Panels and odd-shaped pieces are held on a bench top between dogs. A small jaw is to turn on a dog, so that it lies flat against the work at any angle. The datum is the dog's axis, at the board's surface.

- The dog's shank is 19.7 mm thick, and its barbs, 20.8 mm across, must pass through the jaw.
- Between the board and the dog's head 4.2 mm is free.
- The head above is 30 x 25 mm and 19 mm high. The jaw must turn freely round it.
- The clamping force is up to 700 N, about 12 mm above the board.
- It should grip flat wood and locate round bars, upright or lying.
- Two per bench, 100,000 a year.

The jaw is a 4.2 mm plate that fills the gap under the dog's head, with an upright block along its front. The plate's 20.8 mm hole lets the barbs through. The head's corners swing at 19.5 mm, so the block's back stands 20.5 mm from the axis.

The face is 68 mm long and 24 mm high. A central vee, 18 mm wide and 5 mm deep, seats upright bars up to about 37 mm. A smaller vee beside it takes thin ones, and a level groove holds lying rods. A patch of small pits bites into wood.

The force tips the block back with about 7 Nm, which bends the plate at its root with 36 MPa, and with more beside the hole. Glass-filled PA6 should carry that, still to be tested. Fourteen pockets in the back of the 11 mm block keep the walls even, so that the face does not sink in cooling. One slide forms the face and another the pockets.

The model, in CadQuery:

```python
"""Swivel jaw. Turns about z; its face looks to -y."""

import cadquery as cq

DRAFT = 1
DOG_HOLE = 20
BARB = 0.4
JAW_L, JAW_H, JAW_BACK, JAW_FACE, JAW_PLATE = 68, 24, 20.5, 31.5, 4.2

half, tail = JAW_L / 2, 15
jaw = (
    cq.Workplane("XY")
    .polyline([(-half, -JAW_FACE), (half, -JAW_FACE), (half, -JAW_BACK), (-half, -JAW_BACK)])
    .close()
    .extrude(JAW_H, taper=DRAFT)
)
plate = (
    cq.Workplane("XY")
    .polyline([(1 - half, -JAW_BACK - 1), (half - 1, -JAW_BACK - 1), (tail, tail), (-tail, tail)])
    .close()
    .moveTo(0, 0)
    .circle(DOG_HOLE / 2 + BARB)
    .extrude(JAW_PLATE)
    .edges("|Z and >Y")
    .fillet(3)
)
jaw = jaw.union(plate)

# upright vees for round work
for x, width, depth in ((0, 18, 5), (-24, 9, 3)):
    vee = (
        cq.Workplane("XY")
        .polyline([(x - width / 2, -JAW_FACE), (x + width / 2, -JAW_FACE), (x, depth - JAW_FACE)])
        .close()
        .extrude(JAW_H)
    )
    jaw = jaw.cut(vee)

groove = (
    cq.Workplane("YZ", origin=(0, -JAW_FACE, JAW_H / 2))
    .transformed(rotate=(0, 0, 45))
    .rect(3.6, 3.6)
    .extrude(JAW_L, both=True)
)
jaw = jaw.cut(groove)

# toothed patch
for z in (-13.5 / 2, 13.5 / 2):
    teeth = (
        cq.Workplane("ZX", origin=(21.5, -JAW_FACE, JAW_H / 2 + z))
        .rarray(3.6, 3.6, 2, 6)
        .rect(3, 3)
        .extrude(1.2, taper=40)
    )
    jaw = jaw.cut(teeth)

for x, depth in ((-27.5, 5.5), (-18.3, 7), (-9.2, 6), (0, 3.5), (9.2, 6), (18.3, 7), (27.5, 7)):
    pockets = (
        cq.Workplane("XZ", origin=(0, -JAW_BACK, 0))
        .pushPoints([(x, 8.3), (x, 18)])
        .rect(7, 7.4)
        .extrude(depth, taper=2)
    )
    jaw = jaw.cut(pockets)

result = jaw
```
